The oil cylinder of a tap changer is a wound glass-epoxy tube, joined to a metal head and a metal bottom by 30 radial M8 screws with 14 mm button heads, and each screw needs a part that lets it be tightened without crushing the wall. Measured inward from an 18 mm flat spot face on the tube's outside, the wall's 12 mm hole is 9 mm deep, and the metal spigot with its M8 thread begins at 9.2 mm. The bottom's joint is the worst loaded, since 0.6 bar on the 420 mm bore hangs on only 12 screws, about 0.7 kN each along the tube; all of it stands in transformer oil at up to 90 °C, and 9,000 parts are needed a year.

The screw's clamping force must reach the spigot through metal, because resin under constant pressure in hot oil creeps and the screw would go slack. A flanged steel sleeve does this. Its barrel is 9.2 mm long under the flange, so it lands on the spigot just as the flange touches the wall.

The barrel is 11.8 mm across and also spreads the side load: 0.06 MPa x 138,500 mm² / 12 = 690 N, and 690 / (11.8 x 9) = 6.5 MPa on the laminate. A bare 8 mm screw would press with 9.6 MPa, and on its thread crests. The flange, 17 x 1.5 mm, fits the spot face and seats the whole screw head. The bore is 8.4 mm.

At 9,000 a year the sleeve is cold headed from C10C, which is soft enough to upset, and zinc plated. Turned from 17 mm bar, about two thirds of the steel would become chips.

The model, in FreeCAD:

```python
"""Wall sleeve."""

import FreeCAD as App
import Part
from FreeCAD import Vector

SPOT_R = 219
SPIGOT_R = 209.8

bottom = SPIGOT_R - SPOT_R

spigot = Part.makeCylinder(5.9, -bottom, Vector(0, 0, bottom))
flange = Part.makeCylinder(8.5, 1.5)
bore = Part.makeCylinder(4.2, 1.5 - bottom + 2, Vector(0, 0, bottom - 1))

result = spigot.fuse(flange).cut(bore).removeSplitter()
Part.show(result)
```
